A quarter-turn lock needs its cam. The lock's axis is the datum.

The spindle is M10 with two flats, 8 mm apart, and a nut clamps the cam from each side. When locked, the cam points sideways and bears on a flat steel striker behind the door frame. The frame's edge and the striker both start 20 mm from the axis. We want at least 8 mm of overlap. When unlocked, the cam points down, and all of it must stay inside that 20 mm to the side, so that the door can open.

As the key turns, the cam meets the striker while the door still stands 1.8 mm out, held off by its seal. It must pull the door in. The seal leaves 25 N on the cam. Damp air, sliding contact, 4,000 a year.

A plain flat cam would hit the striker's edge, because the door still stands 1.8 mm out. So the leading edge carries a wing, 14 mm wide and 16 mm long, bent back by 10°. Its tip lies 2.8 mm behind the bearing face, which covers the 1.8 mm with a millimetre in hand.

The finger reaches 30 mm and laps the striker by 10 mm. Unlocked, the wing points toward the frame but ends less than 17 mm from the axis, about 3 mm short of the frame's edge.

Round the spindle is a 24 mm hub. Its flatted hole has 0.3 mm of play, and the flats turn the cam.

The cam is S355 steel, 3.4 mm thick. The 12 mm finger bends at about 25 × 25 / 23 mm³ = 27 MPa. It is laser cut, bent once and tumbled to smooth the edges, then zinc plated because paint would wear off the ramp.

The model, in FreeCAD:

```python
"""Cam. Bears with z = 0 on the striker; the ramp on its leading edge draws the door in."""

import math
import FreeCAD as App
import Part
from FreeCAD import Vector

T3, R3 = 3.42, 6.5  # sheet thickness, 10 gauge, and inside bend radius
SPINDLE_D = 10
SPINDLE_FLATS = 8
CAM_W, CAM_REACH, CAM_PLAY, RAMP_W, RAMP_L, RAMP_ANGLE = 24, 30, 0.3, 14, 16, 10


def flatted(d, flats, depth):
    rod = Part.makeCylinder(d / 2, depth, Vector(0, 0, -depth))
    return rod.common(Part.makeBox(flats, 2 * d, depth, Vector(-flats / 2, -d, -depth)))


def bend_point(r, a):
    return Vector(-r * math.sin(a), -CAM_REACH, r * math.cos(a) - (R3 + T3))


angle = math.radians(RAMP_ANGLE)
root = (R3 + T3 / 2) * math.tan(angle / 2)
flat = RAMP_L - root

arm = Part.makeBox(CAM_W / 2, CAM_REACH, T3, Vector(0, -CAM_REACH, -T3))
corner = [
    e
    for e in arm.Edges
    if e.BoundBox.XMin > CAM_W / 2 - 0.01 and e.BoundBox.YMax < -CAM_REACH + 0.01
]
arm = arm.makeFillet(3, corner)

slope = Vector(-flat * math.cos(angle), 0, -flat * math.sin(angle))
top_root = Vector(root, -CAM_REACH, 0)
top_start = bend_point(R3 + T3, 0)
top_end = bend_point(R3 + T3, angle)
bottom_root = Vector(root, -CAM_REACH, -T3)
bottom_start = bend_point(R3, 0)
bottom_end = bend_point(R3, angle)
profile = Part.Wire(
    [
        Part.LineSegment(top_root, top_start).toShape(),
        Part.Arc(top_start, bend_point(R3 + T3, angle / 2), top_end).toShape(),
        Part.LineSegment(top_end, top_end + slope).toShape(),
        Part.LineSegment(top_end + slope, bottom_end + slope).toShape(),
        Part.LineSegment(bottom_end + slope, bottom_end).toShape(),
        Part.Arc(bottom_end, bend_point(R3, angle / 2), bottom_start).toShape(),
        Part.LineSegment(bottom_start, bottom_root).toShape(),
        Part.LineSegment(bottom_root, top_root).toShape(),
    ]
)
ramp = Part.Face(profile).extrude(Vector(0, RAMP_W, 0))

result = (
    Part.makeCylinder(CAM_W / 2, T3, Vector(0, 0, -T3))
    .fuse(arm)
    .cut(flatted(SPINDLE_D + CAM_PLAY, SPINDLE_FLATS + CAM_PLAY, T3))
    .fuse(ramp)
    .removeSplitter()
)
Part.show(result)
```
